A vacuum gauge hangs from a process chamber's male 7/8-14 UNF face-seal port by this tube end, which presses a flat metal gasket, 19.8 mm outside and 11.2 mm inside, along a 14.5 mm circle and leads process gas inward with a helium leak rate below 1 × 10⁻⁹ mbar·l/s. Measured back from that line of contact, a captive nut with a 20.4 mm thread core pushes at 4.8 mm, its 15.5 mm back bore runs on to 8.2 mm, and it must be free to draw back another 18.6 mm; at 24.2 mm it joins a 316L tube of 12.7 × 10.2 mm for good. The 3,000 made each year see vacuum to 2.6 bar absolute, 110 °C, and a side push of 100 N acting 116.7 mm behind the contact line.

The end has to seal on a metal gasket, hold the nut captive and carry the whole gauge in bending. It is turned from 316L, which welds to the like tube behind it, with head, bead and bore cut in one chucking so that they run true.

The bead stands 0.4 mm proud with a 0.8 mm radius, so the nut's pull falls on a narrow ring of gasket. A 20.1 mm collar takes that pull: it passes the nut's 20.4 mm thread core but not its 15.5 mm back bore. Behind it a 15.2 mm neck centres the nut within 0.15 mm a side, then tapers to the 12.7 mm tube at 45°, which guides the nut onto the neck again when it comes forward.

The tube is weakest where the taper ends, 108.5 mm from the push: 100 × 108.5/117.4 mm³ = 92 MPa, against about 170 MPa yield. The bore is 10.2 mm, flared to 12.4 mm at the face.

CAD program (FreeCAD, mm):

```python
"""Gland."""

import math
import FreeCAD as App
import Part
from FreeCAD import Vector

NUT_L = 22.4
NUT_BACK_Z = -19
TUBE_D, BORE_D, FLARE_D, BEAD_D, BEAD_R, BEAD_H, BEAD_DEPTH = 12.7, 10.2, 12.4, 14.5, 0.8, 0.4, 14.2
HEAD_D, HEAD_L, COLLAR_D, COLLAR_END, BREAK = 18.8, 3, 20.1, 4.8, 0.3
GLAND_NECK_D, WELD_Z = 15.2, -3
MOUTH_Z = NUT_BACK_Z - NUT_L
BEAD_Z = MOUTH_Z + BEAD_DEPTH
GLAND_L = WELD_Z - BEAD_Z
BEAD_HALF = math.sqrt(BEAD_R**2 - (BEAD_R - BEAD_H) ** 2)

neck_end, taper = NUT_BACK_Z - BEAD_Z, (GLAND_NECK_D - TUBE_D) / 2
points = [Vector(r, 0, z) for r, z in (
    (BEAD_D / 2 + BEAD_HALF, BEAD_H),
    (HEAD_D / 2 - BREAK, BEAD_H),
    (HEAD_D / 2, BEAD_H + BREAK),
    (HEAD_D / 2, HEAD_L),
    (COLLAR_D / 2, HEAD_L),
    (COLLAR_D / 2, COLLAR_END),
    (GLAND_NECK_D / 2, COLLAR_END),
    (GLAND_NECK_D / 2, neck_end - taper),
    (TUBE_D / 2, neck_end),
    (TUBE_D / 2, GLAND_L),
    (BORE_D / 2, GLAND_L),
    (BORE_D / 2, BEAD_H + (FLARE_D - BORE_D) / 2),
    (FLARE_D / 2, BEAD_H),
    (BEAD_D / 2 - BEAD_HALF, BEAD_H),
)]
bead = Part.Arc(points[-1], Vector(BEAD_D / 2, 0, 0), points[0]).toShape()
profile = Part.Face(Part.Wire(Part.makePolygon(points).Edges + [bead]))
gland = profile.revolve(Vector(0, 0, 0), Vector(0, 0, 1), 360)

result = gland
Part.show(result)
```
